This part carries the hip servo of a robot's arm on the end of a tilting fork. We need two a year.

Measure from the tilt axis, x outward, z up, in mm. The fork ends in a flat face at x = 38.8, 25 high about z = 0 and 4 thick, with two 3.4 holes at (y, z) = (-6, -6) and (6, 6). The servo's shaft is upright at x = 74. Its case runs from x = 44 to 84, is 20 wide and reaches from z = -21.5 to 16.5. Top and bottom each have four M2 threads, 14 and 28 behind the shaft and 15 apart.

A link turns ±60° about the shaft; its rounded ends, 12 in radius, lie outside z = ±25. When the arm walks, its foot pushes up with 12.5 N, 59 beyond the shaft. Indoor use.

The foot's push bends the joint to the fork with 12.5 N × 94 mm = 1.2 N m. A C round the back of the servo takes this into both faces of the case. It is printed in PLA on its side, so the layers run round the C and the bending does not peel them apart.

The jaws are 3.85 mm thick and 38.3 mm apart, 0.15 mm a side over the case, with a 0.8 mm lead-in. Four M2 screws a side then close them. The lower jaw reaches z = -25.5 mm, into the turning link's level, so it is cut back to a radius of 12.7 mm about the shaft. The upper jaw has the same cut.

The web is 4.9 mm thick. Pivoting on the fork's upper edge, the lower bolt takes about 57 N. Both M3 heads sink 2.6 mm, clear of the servo's tail, and 2.3 mm of web remains under them.

The part in build123d (millimetres):

```python
"""Shoulder cradle."""

from build123d import *

SERVO_TAIL = 30
SERVO_TOP, SERVO_BOTTOM = 16.5, -21.5
SERVO_HEIGHT = SERVO_TOP - SERVO_BOTTOM
CASE_HOLES = [(x, y) for x in (-14, -28) for y in (-7.5, 7.5)]
SPAN = 25  # the turning link's ends lie outside z = ±25; here it only makes the cutters long enough
M2_CLEAR = 2.4
M3_CLEAR = 3.4
M3_HEAD = 6.2
PLAY = 0.3  # behind the servo's tail
JAW_PLAY = 0.15  # a side, where two jaws slide over a servo's case; its screws then close them
LEAD_IN = 0.8
SHOULDER_LENGTH = 74
CLIP_Z = (SERVO_TOP + SERVO_BOTTOM) / 2
JAW_SPAN = SERVO_HEIGHT / 2 + JAW_PLAY
PLATE_T = 4
LOBE_W = 24
CRADLE_WEB = 38.8
SHOULDER_BOLTS, SHOULDER_SINK = [(-6, -6), (6, 6)], 2.6
DISC_ROOM = 12.7  # radius cut free for the turning link's rounded ends, which are 12 in radius
DECK = SERVO_TOP + PLATE_T
BELLY = SERVO_BOTTOM - PLATE_T


def across(x):
    """Sketch plane of (y, z) at x."""
    return Plane.YZ.offset(x)


tail, nose = SHOULDER_LENGTH - SERVO_TAIL - PLAY, SHOULDER_LENGTH - 9
low, high = CLIP_Z - JAW_SPAN, CLIP_Z + JAW_SPAN
with BuildPart() as cradle:
    with BuildSketch(Plane.XZ) as side:
        Polygon((CRADLE_WEB, BELLY), (nose, BELLY), (nose, low - LEAD_IN), (nose - LEAD_IN, low), (tail, low),
                (tail, high), (nose - LEAD_IN, high), (nose, high + LEAD_IN), (nose, DECK), (CRADLE_WEB, DECK), align=None)
        fillet(side.vertices().group_by(Axis.X)[0], 1.5)
    extrude(amount=LOBE_W / 2, both=True)
    with Locations((SHOULDER_LENGTH, 0)):
        Cylinder(DISC_ROOM, 3 * SPAN, mode=Mode.SUBTRACT)
        with Locations(*CASE_HOLES):
            Cylinder(M2_CLEAR / 2, 3 * SPAN, mode=Mode.SUBTRACT)
    with Locations(across(tail)), Locations(*SHOULDER_BOLTS):
        CounterBoreHole(M3_CLEAR / 2, M3_HEAD / 2, SHOULDER_SINK, tail - CRADLE_WEB)

result = cradle.part
```
